The blade spindle of the slope mower hangs from a 3 mm steel deck. If the blade hits a stump, the spindle should bend before the deck does, and that happens at about 2 kN·m of tilt at the deck: the spindle's 25 mm neck yields at 0.66 kN·m, but it sits only 56 mm above the blade, and the deck 175 mm. A 6 mm plate, welded on top of the deck, leads the tilt out to the stiffeners. Two of these stiffeners run across under the deck, 95 mm either side of the spindle, and share that moment. As it splits to both sides of the spindle, each must carry 500 N·m.

Datum: the deck's underside, at the stiffener's middle. Two crossing plates, 4 mm thick and 40 mm deep, pass at 80 mm left and right. They are open from their top edge to half their depth. Under the deck, the head of an M10 bolt touches the front stiffener's outer face, 174 mm left of its middle. The deck's skirt begins 470 mm out on each side, and the blade turns below, the tips of its raised wings about 160 mm down. Wet grass is thrown at everything here. 600 a year.

I make it a flat strip on edge, 4 mm thick and 40 mm deep in the middle. The web alone has 4 × 40² / 6 = 1,067 mm³, so 500 N·m would give 469 MPa, too much even for S355. It needs the deck welded along the top edge: with a 90 mm wide strip of that as its flange, the section has about 2,030 mm³ at the lower edge, and the stress falls to 246 MPa. Mild steel would be past its limit, so it is S355.

Bending fades toward the ends. The full depth therefore runs only about 106 mm each way, then falls to 10 mm at the tips. That saves weight and leaves less edge for grass to gather on. Overall length is 930 mm, 5 mm short of the skirt at each end.

Where the crossing plates pass, slots 4.4 mm wide come up from the lower edge to half depth, so the pieces hook into each other and hold their own places for welding. A slot cuts the web's strongest edge, so the crossings must be welded all round. Laser cutting gives the whole shape. On the front stiffener's outer face, the weld to the deck leaves out 30 mm at the bolt's head, so that the head seats flat. Powder coat follows the welding.

The model, in build123d:

```python
"""Deck rib, drawn lying on its side: y points up, and the deck's underside is at y = 0."""

import math
from build123d import *

RIB_X = 80
RIB_L = 930
RIB_H = 40
RIB_KNEE = 115
RIB_END_H = 10
RIB_T = 4


def sin(angle):
    return math.sin(math.radians(angle))


def tan(angle):
    return math.tan(math.radians(angle))


def mirrored(half):
    """The whole of an outline whose half with x > 0 is given."""
    return [*half, *((-p[0], *p[1:]) for p in reversed(half))]


def bent_path(points, radii, closed=False):
    """Lines through the points, each corner rounded to its radius."""
    points, runs = [Vector(p) for p in points], []
    for k, (p, r) in enumerate(zip(points, radii)):
        if not r:
            runs.append((p, None, p))
            continue
        a, b = (points[k - 1] - p).normalized(), (points[(k + 1) % len(points)] - p).normalized()
        half = a.get_angle(b) / 2
        runs.append((p + a * (r / tan(half)), p + (a + b).normalized() * (r / sin(half) - r), p + b * (r / tan(half))))
    edges = []
    for k, (start, middle, end) in enumerate(runs):
        if middle is not None:
            edges.append(Edge.make_three_point_arc(start, middle, end))
        after = runs[(k + 1) % len(runs)][0]
        if (closed or k < len(runs) - 1) and (after - end).length > 1e-6:
            edges.append(Edge.make_line(end, after))
    return Wire(edges)


def outline(points, plane=Plane.XY):
    """A face through (x, y) or (x, y, corner radius)."""
    area = sum(a[0] * b[1] - a[1] * b[0] for a, b in zip(points, [*points[1:], points[0]]))
    points = list(points) if area > 0 else list(reversed(points))
    return plane * Face(bent_path([p[:2] for p in points], [p[2] if len(p) > 2 else 0 for p in points], closed=True))


at = RIB_X
slot_from = -RIB_H

with BuildPart() as rib:
    extrude(outline(mirrored([(RIB_L / 2, 0), (RIB_L / 2, -RIB_END_H), (RIB_KNEE, -RIB_H, 200)])), RIB_T / 2, both=True)
    with Locations(mirrored([(at, slot_from)])):
        Box(RIB_T + 0.4, RIB_H + 0.4, RIB_T, mode=Mode.SUBTRACT)

result = rib.part
```
